An upright is wanted for the lift of a microplate store, to hold a 15 mm wide guide rail, 600 mm long, straight and square to the deck. From the deck's top and the middle of its three 6.6 mm holes, 35 mm apart front to back, two 6 mm dowels stand 8 mm high at ±17.5 mm; the rail's back lies 9 mm left and its centreline 30 mm rearward, with ten M4 screws every 60 mm from 37 mm up; a head plate with the same three holes lies 627 mm up; and a brace (M5 screws 30 and 180 mm up) and a chain bracket (M4, 272 and 302 mm up) sit on a front face 50 mm ahead. The lift arm passes 13 mm to the left, running bends the upright sideways with 1.9 N m and a jam with 157 N x 158 mm = 25 N m; 100 a year, in room air.

A plain bar does this job: 20 x 100 mm aluminium 6061-T6, sawn a little long, then milled to 627 mm with both ends square, drilled, tapped and anodised.

The rail lies in a seat 1 mm deep and 15.5 mm wide, milled along the whole left face. It is pushed against the seat's rear edge before its screws are tightened. Without that edge, the play in the rail's screw holes would let it sit askew.

The 20 mm thickness takes the sideways load. In running, 1,900 N mm bends the top by 1,900 x 627² / (2 x 69,000 x 66,700) = 0.08 mm. A jam gives 25,000 N mm over about 6,300 mm³ at a rail screw, 4.0 MPa. The bar also stays 3 mm clear of the passing arm.

Two 12 mm deep holes slip over the deck's dowels and set the column's place, and three M6 threads in each end clamp deck and head plate. Brace and chain bracket screw into the flat front edge.

The model, in build123d:

```python
"""Column. The origin is on the bench, under the middle of the store; the middle of the column's foot, on the deck, is at (283, 55, 138)."""

from build123d import *

UP = (0, 0, 1)
DOWN = (0, 0, -1)
LEFT = (-1, 0, 0)
FRONT = (0, -1, 0)
ON = (Align.CENTER, Align.CENTER, Align.MIN)
PITCH = {2: 0.4, 2.5: 0.45, 3: 0.5, 4: 0.7, 5: 0.8, 6: 1, 8: 1.25, 10: 1.5, 12: 1.75, 16: 2}
PIN_PRESS = 0.02
PAN_TOP = 126
CHASSIS_T = 12
DECK = PAN_TOP + CHASSIS_T
COLUMN, COLUMN_SIZE, COLUMN_SCREW_Y = (283, 55), (20, 100, 627), (-35, 0, 35)
COLUMN_FACE, COLUMN_FRONT, COLUMN_TOP = COLUMN[0] - COLUMN_SIZE[0] / 2, COLUMN[1] - COLUMN_SIZE[1] / 2, DECK + COLUMN_SIZE[2]
COLUMN_SCREWS = [(COLUMN[0], COLUMN[1] + y) for y in COLUMN_SCREW_Y]
COLUMN_PINS, COLUMN_PIN = [(COLUMN[0], COLUMN[1] + y / 2) for y in COLUMN_SCREW_Y[::2]], (6, 20)
BRACE_SCREWS = [(COLUMN[0], DECK + z) for z in (30, 180)]
RAIL_Y = 85
RAIL_Z = 445
RAIL_SEAT = (1, 15.5)
RAIL_X = COLUMN_FACE + RAIL_SEAT[0]
RAIL = dict(w=15, h=15, length=600, pitch=60, screw=4, seat=9.7, block=(61, 34, 28), holes=(26, 26), depth=5)  # profile rail, size 15
CHAIN_Z = (425, 200)
CHAIN_BRACKET_Z = (-15, 15)


def facing(origin, way):
    return Plane(origin, z_dir=way).location


def on_z(points, z, way=UP):
    return [facing((x, y, z), way) for x, y in points]


def on_y(points, y, way):
    return [facing((x, y, z), way) for x, z in points]


def on_x(points, x, way):
    return [facing((x, y, z), way) for y, z in points]


def holes(places, d, depth=None):
    with Locations(*places):
        Hole(d / 2, depth)


def tapped(places, d, depth):
    holes(places, d, depth)
    holes(places, round(d - PITCH[d], 2), depth + 2 * PITCH[d])


def block(x, y, z, mode=Mode.ADD):
    """A box between two values on each axis."""
    with Locations((min(x), min(y), min(z))):
        Box(*(abs(b - a) for a, b in (x, y, z)), align=Align.MIN, mode=mode)


def rail_holes(rail):
    count = round(rail["length"] / rail["pitch"])
    return [rail["pitch"] * (k - (count - 1) / 2) for k in range(count)]


edge = RAIL_Y + RAIL["w"] / 2
with BuildPart() as column:
    with Locations((*COLUMN, DECK)):
        Box(*COLUMN_SIZE, align=ON)
    block((COLUMN_FACE, RAIL_X), (edge - RAIL_SEAT[1], edge), (DECK, COLUMN_TOP), Mode.SUBTRACT)
    tapped(on_z(COLUMN_SCREWS, DECK, DOWN) + on_z(COLUMN_SCREWS, COLUMN_TOP), 6, 16)
    holes(on_z(COLUMN_PINS, DECK, DOWN), COLUMN_PIN[0] + PIN_PRESS, 12)
    tapped(on_x([(RAIL_Y, RAIL_Z + z) for z in rail_holes(RAIL)], RAIL_X, LEFT), 4, 12)
    tapped(on_y([(COLUMN[0], CHAIN_Z[0] + z) for z in CHAIN_BRACKET_Z], COLUMN_FRONT, FRONT), 4, 9)
    tapped(on_y(BRACE_SCREWS, COLUMN_FRONT, FRONT), 5, 12)

result = column.part
```
